This sprocket drives a wheel through an 06B-1 chain, pitch 9.525 mm. Datum: the shoulder of the gearmotor's shaft; distances run outward.
- Shaft: 18 mm, ending at 29.35 mm, with a 6 mm key whose top is 11.5 mm from the axis. An M6 screw with a 28 mm washer goes into its end.
- Chain: middle plane at 15 mm. The wheel's sprocket has 16 teeth and must turn 1.5 times as fast.
- The shaft comes through a 42 mm opening in a wall that ends at -2 mm. The gearmotor's boss, 40 mm across, stands in this opening and ends at -1 mm. Bolt heads, 41 mm from the axis, reach out to 5 mm.
- Torque: 14 N m running, 17 N m peak, both ways.
- The key needs a set screw, M6 × 16.
- Dry, dusty air, oiled chain. Two per unit, 1,200 a year.

Sixteen teeth times 1.5 gives 24, with a pitch diameter of 73 mm. The peak torque pulls the chain with 17 / 0.0365 = 470 N. Small forces, but dust and constant running wear the flanks, so the C45 teeth are induction hardened after milling.

Chain plane and shoulder lie 15 mm apart. I bridge that with a rear boss of 30 mm, which lands on the shoulder and stays 1 mm outside the gearmotor's boss and 2 mm outside the wall. The front face ends 0.5 mm beyond the shaft, so the washer clamps the sprocket against the shoulder and not against the shaft's end.

The front hub is 56 mm across. On its 28 mm radius the 16 mm set screw, standing on the key, is just covered, and the chain's plates still pass 4 mm outside it. The teeth are 5.3 mm wide and narrow toward their tips, to lead the chain on.

The part in CadQuery (millimetres):

```python
"""Motor sprocket. z = 0 is the chain's middle plane and +z points outward, so the shaft's shoulder lies at z = -15.
FRAME_X and CHAIN_X count from the middle of the drive unit."""

import math
import cadquery as cq

EDGE = 0.3
CHAMFER = 1
FRAME_T = 4
FRAME_X = 61
WALL_IN = FRAME_X - FRAME_T
SHAFT_D = 18
SHAFT_SHOULDER = 6
KEY = 6
KEY_TOP = 11.8
CHAIN_P = 9.525
CHAIN_X = 78
ROLLER_D = 6.35
MOTOR_TEETH = 24
TOOTH_W = 5.3
SPROCKET_HUB, SPROCKET_L, SPROCKET_SET_Z = 56, 17.5, 8.5
SPROCKET_BOSS, SPROCKET_BACK = 30, WALL_IN + SHAFT_SHOULDER - CHAIN_X  # the end screw clamps this boss on the shaft's shoulder


def pitch_radius(teeth):
    return CHAIN_P / 2 / math.sin(math.pi / teeth)


def tip_radius(teeth):
    return round(pitch_radius(teeth) + 0.2 * CHAIN_P, 1)


def at_angle(radius, degrees):
    return radius * math.cos(math.radians(degrees)), radius * math.sin(math.radians(degrees))


def tooth_gap(teeth):
    """Half an ISO 606 gap on +x: the floor, the end of the roller's seat, a point on the flank, and its end above the tips."""
    seat, flank = 0.52 * ROLLER_D, 0.12 * ROLLER_D * (teeth + 2)
    span, centre = 70 - 45 / teeth, cq.Vector(pitch_radius(teeth), 0)
    outward = cq.Vector(*at_angle(1, 180 - span))
    pivot, reach = centre + outward * (seat + flank), tip_radius(teeth) + 0.3
    turn = math.atan2(pivot.y, pivot.x) - math.acos((pivot.Length**2 + reach**2 - flank**2) / (2 * pivot.Length * reach))
    end, tip = centre + outward * seat, cq.Vector(*at_angle(reach, math.degrees(turn)))
    return [(p.x, p.y) for p in (centre - cq.Vector(seat, 0), end, pivot + ((end + tip) * 0.5 - pivot).normalized() * flank, tip)]


def tooth_gaps(teeth):
    floor, end, flank, tip = tooth_gap(teeth)
    gap = (
        cq.Workplane("XY", origin=(0, 0, -TOOTH_W / 2))
        .moveTo(*end)
        .threePointArc(floor, (end[0], -end[1]))
        .threePointArc((flank[0], -flank[1]), (tip[0], -tip[1]))
        .lineTo(tip[0] + 1, -tip[1])
        .lineTo(tip[0] + 1, tip[1])
        .lineTo(*tip)
        .threePointArc(flank, end)
        .close()
        .extrude(TOOTH_W)
        .val()
    )
    return cq.Workplane("XY").polarArray(0, 0, 360, teeth).eachpoint(lambda loc: gap.moved(loc))


def tooth_section(teeth):
    """The rim's section: the teeth narrow toward their tips."""
    tip, taper = tip_radius(teeth), 1.2
    return [(tip - 4.5, -TOOTH_W / 2), (tip, taper - TOOTH_W / 2), (tip, TOOTH_W / 2 - taper), (tip - 4.5, TOOTH_W / 2)]


SPROCKET_FACE = SPROCKET_L - TOOTH_W / 2

bore, boss, hub = SHAFT_D / 2, SPROCKET_BOSS / 2, SPROCKET_HUB / 2
sprocket = (
    cq.Workplane("XZ")
    .polyline([
        (bore, SPROCKET_BACK + EDGE),
        (bore + EDGE, SPROCKET_BACK),
        (boss - CHAMFER, SPROCKET_BACK),
        (boss, SPROCKET_BACK + CHAMFER),
        (boss, -TOOTH_W / 2),
        *tooth_section(MOTOR_TEETH),
        (hub, TOOTH_W / 2),
        (hub, SPROCKET_FACE - CHAMFER),
        (hub - CHAMFER, SPROCKET_FACE),
        (bore, SPROCKET_FACE),
    ])
    .close()
    .revolve(360, (0, 0, 0), (0, 1, 0))
    .cut(tooth_gaps(MOTOR_TEETH))
    .cut(cq.Workplane("XY").box(KEY_TOP, KEY, 2 * SPROCKET_L, centered=(False, True, True)))
    .cut(cq.Workplane("YZ", origin=(0, 0, SPROCKET_SET_Z)).circle(6 / 2).extrude(SPROCKET_HUB))  # M6 set screw on the key
)

result = sprocket
```
